- Rides on a probe spindle and does two jobs: shows a Hall sensor where home is, and ends the turn.
- Spindle: 10 mm, with a flat 0.5 mm deep that faces front at mid-range.
- Magnet: 3 mm across, 2 mm long. It must face the sensor, directly behind the axis, when the spindle has turned 90 degrees clockwise seen from above.
- The sensor's board stands 12.9 mm behind the axis, and the sensor needs about 1.5 mm of that.
- Stop pins: 3 mm, one on each side, from 10 to 14.5 mm off the axis and 4.2 mm behind it. Something on the collar must meet them about 5 degrees past 90, each way.
- Housing walls are 14.5 mm from the axis.
- The motor can push with 0.07 N·m.
- 30 a year.

A plain ring is enough if its set screw also works as the stop. An M3 x 8 screw seated on the spindle's flat ends 12.5 mm from the axis, so it overlaps the pins by 2.5 mm and clears the walls by 2 mm. At 0.07 N·m it meets a pin with about 6 N. Since the flat faces front, the screw reaches a pin at equal angles both ways.

The ring itself must pass inside the pins, so it is 19 mm across, with 0.9 mm to spare. That leaves 3.4 mm to the sensor's board. The bore is 10.1 mm, to slide over the spindle, and the 4.45 mm wall holds both the screw's thread and a 3.1 mm seat, 2 mm deep, in which the magnet is glued flush. The seat is on the left, a quarter turn from the screw, and so comes round to the sensor at home.

It is turned from 6061, which does not disturb the magnet's field. The height of 7 mm leaves 2 mm of metal above and below the screw.

The part in build123d (millimetres):

```python
"""Magnet collar."""

from build123d import *

UP = (0, 0, 1)
LEFT = (-1, 0, 0)
FRONT = (0, -1, 0)
ABOVE, BELOW = (Align.CENTER, Align.CENTER, Align.MIN), (Align.CENTER, Align.CENTER, Align.MAX)
CUT = Mode.SUBTRACT
PITCH = {2.5: 0.45, 3: 0.5, 4: 0.7, 5: 0.8, 6: 1.0}
TAP_DRILL = {2.5: 2.05, 3: 2.5, 4: 3.3, 5: 4.2, 6: 5.0}
LEAD_IN = 0.4
COLLAR_D = 19
COLLAR_BORE = 10.1
COLLAR_H = 7
MAGNET_L = 2
MAGNET_SEAT = 3.1


def spots(way, points):
    """Places on a face that looks toward way."""
    return [Plane(origin=point, z_dir=way).location for point in points]


def drilled(way, points, d, depth):
    with Locations(*spots(way, points)):
        Cylinder(d / 2, depth, align=BELOW, mode=CUT)


def tapped(way, points, size, depth, blind=True):
    drilled(way, points, size, depth)
    if blind:
        drilled(way, points, TAP_DRILL[size], depth + 2 * PITCH[size])


def seat(way, point, d, depth, lead_in=LEAD_IN):
    """A close bore with its lead-in."""
    drilled(way, [point], d, depth)
    with Locations(*spots(way, [point])):
        Cone(d / 2, d / 2 + lead_in, lead_in, align=BELOW, mode=CUT)


with BuildPart() as collar:
    Cylinder(COLLAR_D / 2, COLLAR_H, align=ABOVE)
    seat(UP, (0, 0, COLLAR_H), COLLAR_BORE, COLLAR_H)
    tapped(FRONT, [(0, -COLLAR_D / 2, COLLAR_H / 2)], 3, COLLAR_D / 2, blind=False)
    drilled(LEFT, [(-COLLAR_D / 2, 0, COLLAR_H / 2)], MAGNET_SEAT, MAGNET_L)

result = collar.part
```
